- Sets the distance between the inner rings of two angular contact bearings in a robot arm's elbow.
- Bearings: 25 x 37 x 7, matched back to back. They have their ground-in preload of 150 N when inner and outer rings are held exactly equally far apart.
- The outer rings are held apart by a lip in an aluminium pulley: 12 mm long, 34 mm bore. It turns round the spacer, and its length varies a little from piece to piece.
- Inside is a fixed post of 25 mm.
- The inner rings' faces reach out to about 28.9 mm; beyond that are the cages.
- The stack is clamped endwise. Greased, 15 to 35 °C.
- 300 a year.

Only the length really matters here. Any difference from the pulley's lip goes straight into the preload, and ordinary turning tolerances on two separate parts would be too coarse. I measure each lip and lap the spacer to it, within 0.003 mm.

The ring is turned from 303 stainless, which machines well and needs no coating that would change its length. Against an aluminium lip, 12 mm long, a change of 15 °C, from lapping at 20 °C to the warmest room, makes a difference of about 0.0012 mm, which is inside the lapping tolerance.

The outside is 28.5 mm: it bears on nearly the whole face of the inner rings, stays clear of the cages, and leaves 2.75 mm to the turning lip. The bore of 25.1 mm slides over the post without locating on it, so the faces can lie flat on the rings.

The model, in build123d:

```python
"""Elbow spacer."""

from build123d import *

UP = (0, 0, 1)
RIGHT = (1, 0, 0)
JOINT_BEARING = (25, 37, 7)
JOINT_SHOULDER = 28.5
ELBOW_BEARING_Z = (792, 811)
LOW = (Align.CENTER, Align.CENTER, Align.MIN)
CUT = Mode.SUBTRACT


def facing(point, way):
    """A place whose z axis looks along way."""
    return Location(Plane(origin=point, x_dir=RIGHT if abs(way[2]) == 1 else Vector(UP).cross(Vector(way)), z_dir=way))


def on_z(points, z, way=UP, about=(0, 0)):
    return [facing((x + about[0], y + about[1], z), way) for x, y in points]


def disc(d, z0, z1, at=((0, 0),), mode=Mode.ADD):
    with Locations(*on_z(at, z0)):
        Cylinder(d / 2, z1 - z0, align=LOW, mode=mode)


def bore(d, z0, z1, at=((0, 0),)):
    disc(d, z0, z1, at, CUT)


def ring(outer, inner, height):
    with BuildPart() as piece:
        disc(outer, 0, height)
        bore(inner, 0, height)
    return piece.part


heights = ELBOW_BEARING_Z

result = ring(JOINT_SHOULDER, JOINT_BEARING[0] + 0.1, heights[1] - heights[0] - JOINT_BEARING[2])
```
